We need a shelf for the flight controller inside a small quadcopter. Its datum is the shelf's centre. Four spacers with M3 threads carry it from below, at x ±26 and y ±46, and M3 screws come down from above.

The controller weighs 73 g and has a base of 44 x 94 mm. It is held on the shelf by a foam pad 40 x 84 mm, centred. A live power board lies 5.9 mm below the shelf's underside, with 5 mm leads on top of it, so nothing may hang down and the shelf should not conduct. Assume 2 g in a hard landing, about 1.4 N. Grams matter. Yearly need is 200.

With only 1.4 N to carry and live leads 0.9 mm below, the shelf should be flat, light and insulating. I rout it from 2 mm phenolic laminate.

The outline is 60 x 100 mm, which puts 4 mm of material from each screw centre to the edges. The corner radius is also 4 mm, concentric with the holes. Those are 3.2 mm, a fine clearance for M3.

Two windows of 24 x 26 mm remove about 3.5 g. They leave 18 mm along each side and a 14 mm bar across the middle. The 40 mm foam pad therefore still has 8 mm of bonding surface on either side of each window. Window corners are 3 mm in radius for the router.

The model, in build123d:

```python
"""Controller plate."""

from build123d import *

CLEAR = {2: 2.2, 2.5: 2.7, 3: 3.2}  # ISO 273, fine
PLATE_T = 2
PLATE_CORNER_R = 3
SHELF_SIZE, SHELF_HOLES = (60, 100), (52, 92)  # controller plate
SHELF_WINDOW, SHELF_WINDOW_PITCH = (24, 26), 40


def grid(pitch, at=(0, 0)):
    return [(at[0] + i * pitch[0] / 2, at[1] + j * pitch[1] / 2) for j in (-1, 1) for i in (-1, 1)]


with BuildPart() as plate:
    with BuildSketch():
        RectangleRounded(*SHELF_SIZE, (SHELF_SIZE[0] - SHELF_HOLES[0]) / 2)
        with GridLocations(0, SHELF_WINDOW_PITCH, 1, 2):
            RectangleRounded(*SHELF_WINDOW, PLATE_CORNER_R, mode=Mode.SUBTRACT)
        with Locations(*grid(SHELF_HOLES)):
            Circle(CLEAR[3] / 2, mode=Mode.SUBTRACT)
    extrude(amount=PLATE_T)

result = plate.part
```
